Under an aircraft's rear fuselage, a skin panel closes the belly from the cabin to the last frame. Distances are aft from its front edge.

- Length: 3,355 mm. Width between the corner panels: 1,007 mm at the front, 120 at the rear. The corner panels lap 25 mm past its edges, on its inner face.
- The belly must pass smoothly from a rise of 5.2° at the front to a steady 8.1° from 713 mm on.
- Inside it rest frames at 489, 1,009, 1,529, 2,179, 2,829 and 3,329, and a 20 mm stringer on the centreline, which ends at 2,669.
- A tail-wheel strut passes through at 2,749 mm. It goes in from below, and its largest section is 76 mm long and 90 mm wide.
- The strut is bolted to two upright plates inside, not to this panel. They carry its load to the frames at 2,179 and 2,829, and their feet are bonded to the panel.
- The tail wheel throws stones; a separate guard plate is bonded outside.
- Needed: six a year.

The wheel's load reaches this panel only through the plates and frames, as its share of the rear fuselage's bending and shear. Each 10 kN up at the tail wheel, 2,979 mm aft, pulls the belly by about 17 kN at the front edge, where the fuselage is 1,761 mm deep. That is 14 MPa if the panel takes it alone, against a yield of some 160. So it is plain skin: 5052-H32 sheet, 1.2 mm thick, laser-cut flat.

I give the change of slope a radius of 14,000 mm. The flat sheet springs to that by hand as it is bonded to the frames, at 70,000 x 1.2 / (2 x 14,000) = 3 MPa, and since the panel curves one way only it needs neither rolls nor a die. Behind 713 mm it is flat.

The edges follow the tapering gap between the corner panels, and the whole length is one piece, without a cross seam in the belly.

The only opening is for the strut. It measures 82 x 94 mm, with corners of 4 mm radius, so the strut's widest section passes with 3 mm fore and aft and 2 mm at each side. A round hole would have to be about 120 mm across to let the same section through, and would leave more room for stones and mud. The guard outside covers the skin round it.

CAD program (CadQuery, mm):

```python
"""Tail belly, in the aircraft's frame: x forward, y to port, z up from the cabin's belly.

The panel's front edge is at x = -3771, so a place so far aft of it is at x = -3771 less that distance.
"""

import math
import cadquery as cq

SKIN = 1.2
PLAN = ((-8020, 12), (-3900, 770, 9000), (350, 770, 2500), (3250, 370, 700), (3500, 240))
KEEL = ((-8020, 645), (-3500, 0, 14000), (500, 0, 2000), (3250, 520, 700), (3500, 660))
CORNER = ((-8100, -3), (-7100, 120, 1500), (-3900, 240, 9000), (350, 240, 2500), (2350, 440, 3000), (3250, 360, 700), (3500, 232))
SECTIONS = {"cone": (-7960, -7128), "tail": (-7126, -3771), "cabin": (-3770, 50), "nose": (51, 1432), "cowl": (1434, 3500)}
SWIVEL_X = -6520
TAIL_STRUT = dict(d=76, piston=55, z=(400, 800), pads=(520, 760), half=45, stroke=90, screws=38)
UP = cq.Vector(0, 0, 1)


def between(pair, part):
    return pair[0] + (pair[1] - pair[0]) * part


def steps(first, last, pitch):
    count = max(math.ceil(abs(last - first) / pitch), 1)
    return [between((first, last), k / count) for k in range(count + 1)]


def turn_of(into, out):
    return math.atan2(into.cross(out).z, into.dot(out))


def legs(line):
    """The straights and arcs of a line, as (start, end, centre)."""
    points = [cq.Vector(*corner[:2]) for corner in line]
    start, found = points[0], []
    for a, b, c, corner in zip(points, points[1:], points[2:], line[1:]):
        into, out, radius = (b - a).normalized(), (c - b).normalized(), sum(corner[2:])
        turn = turn_of(into, out)
        reach = radius * abs(math.tan(turn / 2))
        bend = b - into * reach
        found.append((start, bend, None))
        start = b + out * reach
        found.append((bend, start, bend + UP.cross(into) * math.copysign(radius, turn)))
    return [leg for leg in (*found, (start, points[-1], None)) if (leg[1] - leg[0]).Length > 1e-4]


def level(line, u):
    """The height at u of a line that runs toward +u."""
    pieces = legs(line)
    start, end, centre = next((leg for leg in pieces if u <= leg[1].x), pieces[-1])
    if centre is None:
        return between((start.y, end.y), (u - start.x) / (end.x - start.x))
    return centre.y + math.copysign(math.sqrt((start - centre).Length ** 2 - (u - centre.x) ** 2), start.y - centre.y)


def flat_half(x):
    return level(PLAN, x) - level(CORNER, x)


# The keel runs straight from the aft edge to the bend, then along an arc to the front edge
aft, front = (cq.Vector(x, level(KEEL, x)) for x in SECTIONS["tail"])
bend, _, centre = legs(KEEL)[1]
radius = (bend - centre).Length
middle = (bend + front) * 0.5


def on_arc(point, r):
    """The place at radius r on the ray from the arc's centre through a point."""
    place = centre + (point - centre).normalized() * r
    return place.x, place.y


inner_aft = aft + (centre - bend).normalized() * SKIN

skin = (
    cq.Workplane("XZ")
    .moveTo(aft.x, aft.y)
    .lineTo(bend.x, bend.y)
    .threePointArc(on_arc(middle, radius), (front.x, front.y))
    .lineTo(*on_arc(front, radius - SKIN))
    .threePointArc(on_arc(middle, radius - SKIN), on_arc(bend, radius - SKIN))
    .lineTo(inner_aft.x, inner_aft.y)
    .close()
    .extrude(700, both=True)
)

# The blank, between the two curves where the flat belly ends
xs = steps(SECTIONS["tail"][0] - 5, SECTIONS["tail"][1] + 5, 60)
port = [(x, flat_half(x)) for x in xs]
starboard = [(x, -y) for x, y in port]

blank = (
    cq.Workplane("XY")
    .moveTo(*starboard[0])
    .spline(starboard[1:], includeCurrent=True)
    .lineTo(*port[-1])
    .spline(port[-2::-1], includeCurrent=True)
    .close()
    .extrude(1000, both=True)
)

tail_strut_hole = (
    cq.Workplane("XY")
    .center(SWIVEL_X, 0)
    .rect(TAIL_STRUT["d"] + 6, 2 * TAIL_STRUT["half"] + 4)
    .extrude(1000)
    .edges("|Z")
    .fillet(4)
)

result = skin.intersect(blank).cut(tail_strut_hole)
```
